Each wrist coupling on our robot arm leaves an open groove through which its M3 hexagon screws are tightened with a spanner. Something has to close that groove against dust and splashes (IP54), yet move aside by hand whenever a dealer takes the joint off.

Zero is the port's rim, a flat ring from 71 to 76 mm across. Beyond it a metal disc, 70.9 across, stands out by 1.5 mm. The groove ends 6 mm from the rim, at a flat face 76 across; in three places that face is a loose plastic ring, in the fourth a fixed collar. Nothing should stand more than a millimetre proud of these faces. Grease may reach the part. Four per arm, 3,200 a year.

The cover has to stretch, seal and be rolled back, so it is an elastic band without any fastener. NBR stands the grease, and at 3,200 a year a simple compression mould makes it.

The bore is 69.4, so on the 70.9 disc the band is stretched by about 2% and holds itself. Outside it is 76 when free, and about 0.7 mm proud of its neighbours where the disc stretches it. That makes the wall 3.3 mm, stiff enough to bridge the part of the groove where no disc supports it.

The body is 6 mm long, as wide as the groove. On the rim's side a lip stands out by another 0.8 mm and narrows to 0.5 mm at its tip. When the band is in place the lip is squashed against the port's rim. The narrow tip yields first, but as the body fills the groove, the whole 0.8 mm has to be squashed. In NBR of 60 Shore A (E about 3.5 MPa) this takes 0.8 x 3.5 x 231 / (6 / 3.3 + 0.9), some 240 N round the band. That pushes it hard against the plastic ring that it turns on, and at a friction of 0.2 brakes the joint by nearly 2 N m. The band must therefore be moulded from a soft grade, 40 Shore A (about 1.7 MPa), which halves both.

The part in CadQuery (millimetres):

```python
"""Small sealing band."""

import cadquery as cq

LEAD_IN = 0.5
BAND_STRETCH = 0.022
BAND_SQUEEZE = 0.14  # taken by a lip on the port's rim

d = 76  # nose and side port
spigot = 71
band = 6

lip, middle = -round(BAND_SQUEEZE * band, 1), (d + spigot) / 2
outside = d / 2
inside = round(spigot * (1 - BAND_STRETCH), 1) / 2

result = (
    cq.Workplane("XZ")
    .polyline([
        ((middle + 0.5) / 2, lip),
        (outside - LEAD_IN, 0),
        (outside, LEAD_IN),
        (outside, band - LEAD_IN),
        (outside - LEAD_IN, band),
        (inside + LEAD_IN, band),
        (inside, band - LEAD_IN),
        (inside, LEAD_IN),
        (inside + LEAD_IN, 0),
        (spigot / 2 + LEAD_IN, 0),
        ((middle - 0.5) / 2, lip),
    ])
    .close()
    .revolve(360, (0, 0), (0, 1))
)
```
